A floor-standing packaging machine rests on a welded base frame with a lower and an upper rectangle of 50 x 50 mm rails, and this leg joins the two at a corner. Taking the top face of the lower rail as datum, the upper rail's underside is at 368 mm. Flat covers lie against the outer faces of the rails, so nothing may stand outside their 50 x 50 mm corner. At two of the corners a hollow 30 mm rail with 2 mm walls, and with open holes of its own, butts against the leg's side, its middle at 172 mm. On an uneven floor two legs may carry a 400 kg machine, about 2,000 N each. The hall is dry; 80 legs are needed a year.

The leg is a strut that has to weld cleanly to 50 mm rails, so I take the same outside size: square tube in S235, 50 x 50 x 3 mm, sawn square to 368 mm. The section has about 546 mm² of steel, and 2,000 N puts under 4 MPa on it. Load therefore doesn't set the wall; 3 mm gives the welds something to bite on.

Flush faces let the covers lie flat without packing. Both ends are shut by the rails once welded, and trapped hot air would blow through the last of the bead. One 4.5 mm hole, 40 mm above mid-length and through one wall only, lets it out. At mid-length it would be in the wrong place where the 30 mm rail butts against that side: it would reach 1.25 mm under the rail's upper wall and end 0.75 mm from the bead along it, which would melt into the hole and blow. At 224 mm it opens clear of the rail, and still does at 144 mm if the leg is turned end for end.

The model, in FreeCAD:

```python
"""Frame leg. The origin is its middle, 184 mm above the lower rail's top face; z runs up."""

import FreeCAD as App
import Part
from FreeCAD import Vector

BASE_DZ = 598 - 130
TUBE, TUBE_WALL, TUBE_CORNER = 50, 3, 5


def rounded_bar(width, length, corner):
    """A square bar along z with rounded corners, centred on the origin."""
    bar = Part.makeBox(width, width, length, Vector(-width / 2, -width / 2, -length / 2))
    upright = [e for e in bar.Edges if abs(e.BoundBox.ZLength - length) < 0.01]
    return bar.makeFillet(corner, upright)


def hollow_section(size, length, wall, corner):
    """A length of square tube along z."""
    outside = rounded_bar(size, length, corner)
    inside = rounded_bar(size - 2 * wall, length, corner - wall)
    return outside.cut(inside)


def bore(shape, point, way, d, depth):
    """A hole from a point along way."""
    return shape.cut(Part.makeCylinder(d / 2, depth, point, way))


leg = hollow_section(TUBE, BASE_DZ - 2 * TUBE, TUBE_WALL, TUBE_CORNER)
leg = bore(leg, Vector(0, TUBE / 2, 40), Vector(0, -1, 0), 4.5, TUBE_WALL)  # vent for welding, clear of the 30 mm rail that butts against this side

result = leg
Part.show(result)
```
